When a learner lands a model helicopter tail first, something cheaper than the tail rotor should touch the ground. That is this fin's job.

Datum: the front screw hole, in the plane under the boom. The aircraft stands level, with the ground 85.5 mm below.
- The tail case offers two bosses on one side, with 1.35 mm pilot holes at the datum and 14 mm behind it. Their faces are 0.9 mm from the datum's plane.
- The boom's sleeve begins 3.5 mm above.
- A turning pinion, 5 mm across, has its centre 24 mm behind and 4.5 mm above. Keep 2 mm clear of it.
- The tail rotor's axis is 33 mm behind and 16.5 mm above. The rotor is 141 mm across and runs beside the fin.
- Ground contact: 5 N upward at the lowest point.
- Keep it light, as it sits far behind the mast. 30,000 a year.

The rotor's lowest point is 54 mm below the datum. I take the fin down to about 75 mm, 44 mm behind the front screw, so it meets the ground some 21 mm before the rotor would. It still hangs 10 mm clear when the aircraft stands level.

It is a flat moulding 3 mm thick. Unfilled PA6 suits it, since it should bend in a bad landing before it breaks. Two windows leave an open triangle with one rung across it, which saves mass at the end of the boom.

The 5 N sets the thickness, as 1.8 mm would be too thin. The fin's two legs are together 13 mm wide, so I would be 13 x 1.8³ / 12 = 6.3 mm⁴, and moist PA6 has a modulus of about 1100 MPa. Held at the top and free at the tip 75 mm below, they would buckle sideways at π² x 1100 x 6.3 / (4 x 75²) = 3 N, and then the rotor could reach the ground. At 3 mm, I = 29 mm⁴ and the legs hold 14 N, for about 2 g more. One face lies on the bosses, and the other is 2.1 mm beyond the datum's plane.

The top edge is 3 mm above the screws, under the sleeve. Behind them it steps down by 4 mm, which leaves about 3 mm below the pinion.

Two 1.9 mm holes take tapping screws. With 5 N at the tip, the fin levers about the front screw, and the rear one carries 5 x 44 / 14 = 16 N.

The part in build123d (millimetres):

```python
"""Tail fin. x = 0 is the plane under the boom, y runs aft from the mast and z up from the ground; the datum, the front screw hole, is at y 328, z 85.5."""

from build123d import *

CUT = Mode.SUBTRACT
CLEAR = 1.9
FIN_T, FIN_SCREWS = 3, [(328, 85.5), (342, 85.5)]  # at 1.8 thick, the legs would buckle under the ground's 5 N
BOSS_FACE = 0.9  # x of the tail case's bosses; the fin lies against them


def rod(d, start, end, mode=Mode.ADD, end_d=None):
    """A round or slightly conical bar, or a hole, between two points."""
    way = Vector(end) - Vector(start)
    with Locations(Plane(start, z_dir=way)):
        if end_d:
            Cone(d / 2, end_d / 2, way.length, align=(Align.CENTER, Align.CENTER, Align.MIN), mode=mode)
        else:
            Cylinder(d / 2, way.length, align=(Align.CENTER, Align.CENTER, Align.MIN), mode=mode)


def outline(points, plane=Plane.XY, corner=0):
    """A closed polygon on a plane, with rounded corners if asked."""
    turn = sum(a[0] * b[1] - a[1] * b[0] for a, b in zip(points, [*points[1:], points[0]]))
    with BuildSketch() as sketch:
        Polygon(*(points if turn > 0 else points[::-1]), align=None)
        if corner:
            fillet(sketch.vertices(), corner)
    return plane * sketch.sketch


with BuildPart() as part:
    extrude(outline([(321, 88.5), (345, 88.5), (348, 84.5), (354.5, 84.5), (381, 12.5), (371, 10), (323, 82)], Plane.YZ.offset(BOSS_FACE), 1.5), FIN_T, dir=(-1, 0, 0))
    for window in ([(333, 79.5), (350, 79.5), (353.5, 69.5), (343, 64.5)], [(345.5, 61), (354.8, 65.5), (368.5, 27)]):
        extrude(outline(window, Plane.YZ, 0.8), FIN_T, both=True, mode=CUT)
    for y, z in FIN_SCREWS:
        rod(CLEAR, (-FIN_T, y, z), (FIN_T, y, z), CUT)

result = part.part
```
